A small tracked carrier has two lengthwise track beams. This part joins them and carries the deck, the battery straps and one end of a drive. Datum: x from the machine's middle, y forward from the part's own centre line, z up from the beams' underside.

- Beams: upright faces at x = ±240, 60 mm high.
- Two deck posts, 40 mm square, stand on it at z = 50, x = ±130, y = +25.
- Two battery straps are held down at z = 50, x = ±55, y = -25 by M6 screws from above.
- An 8 mm upright plate stands on it at x = 200 to 208.
- A drive bracket 176 mm wide meets its front, and a battery tray 170 mm wide its back. Both are cut to suit.
- Nothing below z = -10.
- Load: 3.7 kN upward at one end with the middle held. Outdoors, wet and muddy.
- 400 a year.

The part needs a flat top for the posts, flat sides for bracket and tray, and stiffness in bending and twist. A closed rectangular tube gives all of that from a saw cut, so I use 100 x 50 x 3 mm hollow section in S355, 480 mm long, welded between the beams.

The posts' front edges lie at y = 45, which calls for about 100 mm of width. A height of 50 mm puts the top at the required level and the underside flush with the beams.

At the middle the load gives 3,700 x 240 = 888 N m. The section modulus is about 14,400 mm3, so the stress is 62 MPa, which leaves plenty for bumps and twist.

The strap screws need threads in a wall that cannot be reached from behind. Two 9 mm holes in the top wall, countersunk to 10 mm, take flush M6 blind rivet nuts. The 3 mm wall is thick enough for them and for the welds.

CAD program (CadQuery, mm):

```python
"""Cross member.

It lies along Z here: +X is forward, +Y is upward and +Z is the brief's +x.
The origin is at the brief's x = -240, y = 0, z = 25.
"""

import cadquery as cq

TRACK_X = 270
BEAM = 60
TUBE_R = 6
BEAM_X0 = TRACK_X - BEAM / 2
CROSS_W, CROSS_H, CROSS_WALL, CROSS_Y = 100, 50, 3, 170
RIVET_HOLE = 9
RIVET_SINK = 10
STRAP_X = 55
STRAP_BOLT_Y = 145


def tube(w, h, wall, radius, length, top=(), d=RIVET_HOLE, sink=RIVET_SINK):
    """Hollow section along Z, with countersunk holes at the given (x, z) through its +Y wall."""
    bore = (
        cq.Workplane("XY")
        .rect(w - 2 * wall, h - 2 * wall)
        .extrude(length)
        .edges("|Z")
        .fillet(radius - wall)
    )
    part = cq.Workplane("XY").rect(w, h).extrude(length).edges("|Z").fillet(radius).cut(bore)
    if top:
        part = (
            part.copyWorkplane(cq.Workplane("ZX", origin=(0, h / 2, 0)))
            .pushPoints([(z, x) for x, z in top])
            .cskHole(d, sink, 90, depth=h / 2)
        )
    return part


STRAP_HOLES = [(STRAP_BOLT_Y - CROSS_Y, BEAM_X0 + h * STRAP_X) for h in (1, -1)]


def make_cross_member():
    return tube(CROSS_W, CROSS_H, CROSS_WALL, TUBE_R, 2 * BEAM_X0, STRAP_HOLES)


result = make_cross_member()
```
